Everything the user sets on our vacuum oven sits on this front panel. Positions are x/z in mm: x from the gauge's centre towards the user's left, z up from the bench.

The neighbouring frame ends at x -53.3, the cabinet at x 65, z 20 and z 505. Flanges behind reach up to z 38, down to z 487 and in to x 47. Their pilot holes, for 3.5 mm tapping screws: -40/29, 32/29, -40/496, 32/496, 56/82.5, 56/262.5, 56/442.5.

Gauge, 63 mm body: 0/394.5. Valve, M16: 0/314.5, with a 3 mm locating peg at -18/314.5. Pump port 35/234.5 and vent port -35/234.5: 17 mm spigots with upright flats 15 mm apart. Thermostat: 0/160, 6.35 mm spindle, 42 mm knob turning 270 degrees, M4 screws 14 mm either side. Lamp, 12 mm: -20/95. Switch, 22 x 30 mm: 20/95. Earth stud, M5: 0/56.

The pump hose pulls 50 N sideways, 28 mm out. Yearly need: 300.

The panel is 2.5 mm aluminium 5052-H32, a grade that takes a square bend at 2.5 mm inside radius. It is laser cut, engraved and then braked, so the scale needs no print that could wear off.

The face is 117 x 483 mm. Its edge beside the frame has screws only near the top and bottom, so an 18 mm flange turns back there to stiffen it. The flange is 447 mm high and clears the cabinet's flanges by 1 mm at each end.

Both ports sit in holes with two flats, 15.2 mm apart. These stop the ports turning while their nuts are tightened or a hose is twisted. A 3.3 mm hole does the same for the valve's peg. The hose puts 50 N x 28 mm = 1.4 Nm into the sheet round the pump port; that area is still to be tested.

Eleven scale marks cover the knob's 270 degrees. They start at 23 mm radius, just outside the knob's 21 mm.

The model, in FreeCAD:

```python
"""Control panel."""

import math

import FreeCAD as App
import Part
from FreeCAD import Vector

W = 600
H = 485
FOOT_H = 20
SKIN, SHEET, PANEL = 1.2, 2, 2.5  # covers; base; front and door
LIP, EDGE, REVEAL, PLAY = 18, 9, 1, 0.3  # flanges; screws from the edge; panels from the edge; between cut pieces
CLEAR = 4.2
SCREW_PITCH_X, SCREW_PITCH_Z = 178, 180
GLAND_HOLE = 16.3
MID, DECK = FOOT_H + H / 2, FOOT_H + SHEET
ROOM = 305
WALL = 5
CHANNEL_H = 30
STUB_Z = 135
BATT = 50
WOOL = CHANNEL_H + BATT  # insulation round the chamber
HALF = ROOM / 2 + WALL
CX, CZ = -57, DECK + WOOL + HALF  # the chamber's axis
PARTITION_X, BAY_X = CX + HALF + WOOL, 235
SEAM_X = PARTITION_X + SKIN
SPAN, PORT_X = 80, 35  # down from gauge to valve, and from valve to ports; ports from the middle
GAUGE_Z, DIAL_Z, SWITCH_Z, SWITCH_X = CZ + STUB_Z, 160, 95, 20  # the line never rises on its way to the pump
VALVE_Z = GAUGE_Z - SPAN
PORT_Z = VALVE_Z - SPAN
PEG_X = 18
KEY_D = 17
KEY_FLATS = 15
DIAL_SCREW = 14
TICKS, TICK_R, DIAL_TURN = 11, (23, 29), 270
EARTH_Z, EARTH_D = 56, 5
SIDES = (-1, 1)
REAR_SCREWS = [(i * SCREW_PITCH_X, j * (H / 2 - EDGE)) for j in SIDES for i in (-1.5, -0.5, 0.5, 1.5)]
REAR_SCREWS += [(i * (W / 2 - EDGE), j * SCREW_PITCH_Z) for i in SIDES for j in (-1, 0, 1)]
FRONT_SCREWS = REAR_SCREWS + [(195, j * (H / 2 - EDGE)) for j in SIDES]


def holes(points, d, reach=5):
    """Cutters along y through the panel at points (x, z)."""
    return [Part.makeCylinder(d / 2, 2 * reach, Vector(x, -reach, z), Vector(0, 1, 0)) for x, z in points]


def window(x, z, width, height, reach=5):
    """Rectangular cutter along y, centred on (x, z)."""
    return Part.makeBox(width, 2 * reach, height, Vector(x - width / 2, -reach, z - height / 2))


t, seam, edge = PANEL, SEAM_X + PLAY - BAY_X, W / 2 - REVEAL - BAY_X
plate = Part.makeBox(edge - seam - 2 * t, t, H - 2 * REVEAL, Vector(seam + 2 * t, -t, MID - H / 2 + REVEAL))

# Flange folded square, with an inside radius of one thickness
length = H - 2 * LIP - 2
z0 = MID - length / 2
bend = Vector(seam + 2 * t, -2 * t, z0)
diagonal = Vector(-math.sqrt(0.5), math.sqrt(0.5), 0)
outer = Part.Arc(Vector(seam, -2 * t, z0), bend + diagonal * (2 * t), Vector(seam + 2 * t, 0, z0))
inner = Part.Arc(Vector(seam + 2 * t, -t, z0), bend + diagonal * t, Vector(seam + t, -2 * t, z0))
end = Part.makePolygon([
    Vector(seam + 2 * t, 0, z0),
    Vector(seam + 4 * t, 0, z0),
    Vector(seam + 4 * t, -t, z0),
    Vector(seam + 2 * t, -t, z0),
])
lip = Part.makePolygon([
    Vector(seam + t, -2 * t, z0),
    Vector(seam + t, -LIP, z0),
    Vector(seam, -LIP, z0),
    Vector(seam, -2 * t, z0),
])
section = Part.Wire([outer.toShape(), *end.Edges, inner.toShape(), *lip.Edges])
flange = Part.Face(section).extrude(Vector(0, 0, length))
panel = plate.fuse(flange).removeSplitter()

cutters = [window(SWITCH_X, SWITCH_Z, 22.2, 30.2)]
for s in SIDES:
    key = holes([(s * PORT_X, PORT_Z)], KEY_D + 0.2)[0]
    cutters.append(key.common(window(s * PORT_X, PORT_Z, KEY_FLATS + 0.2, 2 * KEY_D)))
cutters += holes([(x - BAY_X, MID + z) for x, z in FRONT_SCREWS if x > SEAM_X], CLEAR)
cutters += holes([(0, GAUGE_Z)], 63.5)
cutters += holes([(0, VALVE_Z)], GLAND_HOLE)
cutters += holes([(-PEG_X, VALVE_Z)], 3.3)
cutters += holes([(0, DIAL_Z)], 8)
cutters += holes([(s * DIAL_SCREW, DIAL_Z) for s in SIDES], 4.5)
cutters += holes([(-SWITCH_X, SWITCH_Z)], 12.2)
cutters += holes([(0, EARTH_Z)], EARTH_D)

# Dial ticks, engraved 0.3 deep
tick = Part.makeBox(TICK_R[1] - TICK_R[0], 1, 0.3, Vector(TICK_R[0], -0.3, -0.15))
for i in range(TICKS):
    angle = 90 - DIAL_TURN / 2 + i * DIAL_TURN / (TICKS - 1)
    cutters.append(tick.rotated(Vector(0, 0, 0), Vector(0, -1, 0), angle).translated(Vector(0, 0, DIAL_Z)))

result = panel.cut(cutters)
Part.show(result)
```
